One is needed this year: the outer link of an artificial finger, which hinges on a 3 x 20 mm steel pin, knurled to 3.2 mm at one end to hold in this link, and folds 90° toward the palm. With the pin's middle as datum, z to the fingertip and y to the back, it takes a tongue 5 mm thick and 5 mm in radius, whose heel stops it at z = 5.6, y = 2.6 to 6.2. At z = 31 a round tip cap of 16.5 mm follows, with a spigot 12.9 mm across and 5 mm long. The closing line enters at y = -0.5, pulls with about 85 N at stall and ends on a hollow M3 x 12 screw in a lock nut, 5.5 mm across flats, which needs 3 mm of adjustment each way. The opening line enters at y = 4.5 and pulls on a spring 4 mm across and 9.3 mm long; if the finger is held shut, the spring closes up and takes about 124 N at stall. The fingertip, at z = 49.5, is pushed back with 25 N. Keep within 22 mm of width. Indoor use.

Two line ends and a hinge must share one fingertip. PLA printed upright keeps the long bores and the nut's pocket true.

The body is a round shell tapering from 18.6 to 16.5 mm, solid above the hinge except for its bores. The lock nut sits in a hexagonal pocket with its seat at z = 22.6, and the line draws it onto that floor: 85 N on about 16 mm² is 5 MPa. A 3.6 mm hole runs 6.5 mm further down, so the screw can travel its full 3 mm each way. The spring stands in a 4.5 mm bore on a 3 mm bulkhead. Closed up, it puts 124 N on about 38 mm² of the bulkhead in shear, or 3.3 MPa. Its end coil, of 0.4 mm wire, bears on 4.5 mm² at most: that is 27 MPa or more, against about 50 in compression, so look there for a dent in the first trial.

The push loads the heel and pin with 25 × 49.5 / 4.15 = 300 N. Two cheeks of 2.5 mm leave 30 mm² beside the pin hole, or 10 MPa across the layers, against about 25. The hole's edge is stressed more, on the knurl's side also by its 0.2 mm of bite, and is the place to watch in the first trial. The shell is cut back obliquely round the pin.

CAD program (build123d, mm):

```python
"""Ring middle."""

import math
from typing import NamedTuple
from build123d import *

ON_BASE = (Align.CENTER, Align.CENTER, Align.MIN)


class Finger(NamedTuple):
    x: float  # of the base hinge
    y: float
    yaw: float  # the fingers fan out as they curl, the ring finger toward the thumb
    side: int  # its free side along x, from which its pins are driven
    proximal: float  # pin to pin
    neck: float  # top of the barrel, the body of the link that carries this one, to the middle pin
    scoop: float  # how far the barrel's top falls toward the palm
    hollow: bool  # the barrel is open at its top
    middle: float  # pin to seam
    seam: float  # diameter
    spigot: float  # of the tip cap; it ends above the spring stop's travel, so the cap fits at any angle
    tip: float
    base_angle: float  # flexion as drawn
    middle_angle: float


class Hinge(NamedTuple):
    r: float  # of the tongue
    roof: float  # of the fork, above the pin
    heel: tuple  # y: the flat that the roof stops on
    back: tuple  # y of the tongue's back at its foot, and z from and to which it leans out to the heel
    close: float  # arms of the two lines, which run on drums in the tongue's middle plane
    open: float
    eye: tuple  # y, z: where the closing line comes out of the tongue's foot
    lean: float  # its slope there, toward the palm
    mouth: float  # y: where it enters the fork's roof


class Spring(NamedTuple):
    d: float  # outside
    wire: float
    coils: int  # active
    free: float
    fitted: float


RING = Finger(x=-18.5, y=12, yaw=4, side=1, proximal=43, neck=8, scoop=4.5, hollow=True, middle=31, seam=16.5, spigot=5, tip=18.5, base_angle=3, middle_angle=39)
MIDDLE = Hinge(r=5, roof=5.6, heel=(2.6, 6.2), back=(5, -3, 0), close=2.9, open=4.5, eye=(-1.5, -4.7), lean=0, mouth=-0.5)
FINGER_W, SHELL, SHELL_ROUND = 18.6, 1.8, 0.6
CREST_R, CREST_H = 0.9, 0.3  # the ridge down this piece's palm side
TONGUE_T = 5
HEEL_R = 0.5
SIDE_PLAY = 0.3
FORK_GAP = TONGUE_T + 2 * SIDE_PLAY
MIDDLE_FORK_W = 10.6
MIDDLE_CHEEK_R = 4.5
SHELL_BACK_CUT = 4  # the middle piece's rim, above its pin at the back
PIN_D = 3
TIP_BORE = 13.2
SPIGOT_PLAY = 0.4
BULKHEAD = 3
LINE_D = 0.8
LINE_BORE = 1.6
LINE_GROOVE = 1.4
LINE_SIDES = (-LINE_D / 2, LINE_BORE - LINE_D / 2)  # the walls of the closing line's way, from its middle
GUIDE_R = 2.5  # every lip that the closing line runs over
POCKET_PLAY = 0.25
LINE_SPRING = Spring(d=4, wire=0.4, coils=9, free=14.5, fitted=9.3)  # 3.2 N at rest, 5.7 N in a fist
SPRING_SEAT = MIDDLE.roof + BULKHEAD
ANCHOR_Y, ANCHOR_DROP = -1.8, 8.4  # the lock nut's seat, under the seam
ANCHOR_HOLE = 3.6
ANCHOR_TRIM = 3  # it screws so far each way
NUT_FLATS = 5.5
NUT_PLAY = 0.1
SCREW_PITCH = 0.5


def from_eye(hinge, back, up=0):
    """y and z of a point, measured across and along the closing line where it comes out of a tongue's foot."""
    point = Vector(hinge.eye) + Vector(back, up).rotate(Axis.Z, hinge.lean)
    return point.X, point.Y


def lips(hinge):
    """y and z of the centres of the closing line's two lips: in the tongue's foot and in the fork's roof."""
    return from_eye(hinge, LINE_SIDES[0] - GUIDE_R), (hinge.mouth + LINE_SIDES[0] - GUIDE_R, hinge.roof + GUIDE_R)


def roof_mouth(hinge):
    """The closing line's way into a fork's roof, over a rounded lip."""
    with BuildPart() as mouth:
        with BuildSketch(Plane.YZ):
            with Locations(lips(hinge)[1]):
                Rectangle(GUIDE_R + LINE_BORE, GUIDE_R + 1, align=(Align.MIN, Align.MAX))
                Circle(GUIDE_R, mode=Mode.SUBTRACT)
        extrude(amount=LINE_GROOVE / 2, both=True)
    return mouth.part


def line_way(start, end):
    """The closing line's straight way up through a link; start and end lie on the line's middle."""
    with BuildPart() as way:
        for point in (start, end):
            with BuildSketch(Plane(Vector(point) + Vector(0, LINE_SIDES[0]))):
                Rectangle(LINE_GROOVE, LINE_BORE, align=(Align.CENTER, Align.MIN))
        loft(ruled=True)
    return way.part


def tube(path, d, bore=0):
    """A rod or hose along a path."""
    with BuildPart() as part:
        with BuildSketch(Plane(path @ 0, z_dir=path % 0)):
            Circle(d / 2)
            if bore:
                Circle(bore / 2, mode=Mode.SUBTRACT)
        sweep(path=path)
    return part.part


finger = RING

r, roof, floor, seat = FINGER_W / 2, MIDDLE.roof, finger.middle - finger.spigot - SPIGOT_PLAY, finger.middle - ANCHOR_DROP
deepest = seat - 2 * ANCHOR_TRIM - SCREW_PITCH
with BuildPart() as piece:
    with BuildSketch(Plane.XZ):
        with BuildLine():
            flank = TangentArc((r, roof), (finger.seam / 2, finger.middle), tangent=(0, 1))
            Polyline(flank @ 1, (TIP_BORE / 2, finger.middle), (TIP_BORE / 2, floor), (0, floor), (0, roof),
                     (r - SHELL, roof), (r - SHELL, -MIDDLE.r), (r, -MIDDLE.r), flank @ 0)
        make_face()
    revolve()
    with BuildSketch(Plane.YZ) as side:  # the shell is cut back on both sides of the pin
        ear = MIDDLE_CHEEK_R
        Polygon((-r - 1, roof + 1), (-ear / 2, -ear), (ear / 2 + 1, -ear), (r + 1, SHELL_BACK_CUT + 1), (r + 1, finger.middle + 1), (-r - 1, finger.middle + 1), align=None)
        fillet(side.vertices().group_by(Axis.Y)[0], ear - 1)
    extrude(amount=FINGER_W, both=True, mode=Mode.INTERSECT)
    rim = [face for face in piece.faces() if face.bounding_box().max.Z < roof - 0.01]
    fillet([edge for edge in piece.edges() if sum(edge in face.edges() for face in rim) == 1], SHELL_ROUND)
    crest = [Vector(0, CREST_R - CREST_H * proud - (flank @ share).X, (flank @ share).Y) for share, proud in ((0.05, -0.5), (0.5, 1), (0.82, -0.5))]
    add(tube(Edge.make_three_point_arc(*crest), 2 * CREST_R))
    with BuildSketch(Plane.YZ):
        Circle(ear)
        Rectangle(2 * ear, roof, align=(Align.CENTER, Align.MIN))
    extrude(amount=MIDDLE_FORK_W / 2, both=True)
    with Locations((0, 0, roof)):
        Box(FORK_GAP, 2 * (r - SHELL) - 1, FINGER_W, align=(Align.CENTER, Align.CENTER, Align.MAX), mode=Mode.SUBTRACT)
        Box(FORK_GAP, FINGER_W, FINGER_W, align=(Align.CENTER, Align.MAX, Align.MAX), mode=Mode.SUBTRACT)
    chamfer(piece.faces().sort_by(Axis.Z)[-1].inner_wires()[0].edges(), 0.3)
    with BuildSketch(Plane.YZ):  # the heel swings inside the shell
        Circle(math.hypot(MIDDLE.heel[1] - HEEL_R, roof - HEEL_R) + HEEL_R + SIDE_PLAY)
        Rectangle(r, roof, align=Align.MIN, mode=Mode.INTERSECT)
    extrude(amount=FORK_GAP / 2, both=True, mode=Mode.SUBTRACT)
    add([roof_mouth(MIDDLE), line_way((0, MIDDLE.mouth, roof + GUIDE_R), (0, ANCHOR_Y, deepest))], mode=Mode.SUBTRACT)
    with Locations((0, MIDDLE.open, SPRING_SEAT)):
        Cylinder(LINE_SPRING.d / 2 + POCKET_PLAY, finger.middle, align=ON_BASE, mode=Mode.SUBTRACT)
        Cylinder(LINE_BORE / 2, 2 * BULKHEAD, mode=Mode.SUBTRACT)
    with BuildSketch(Plane((0, ANCHOR_Y, seat))):  # the line draws the nut onto the floor of its pocket
        RegularPolygon((NUT_FLATS + NUT_PLAY) / 2, 6, major_radius=False)
    extrude(amount=ANCHOR_DROP, mode=Mode.SUBTRACT)
    with Locations((0, ANCHOR_Y, seat)):
        Hole(ANCHOR_HOLE / 2, seat - deepest)
    Cylinder(PIN_D / 2, FINGER_W + 1, rotation=(0, 90, 0), mode=Mode.SUBTRACT)

result = piece.part
```
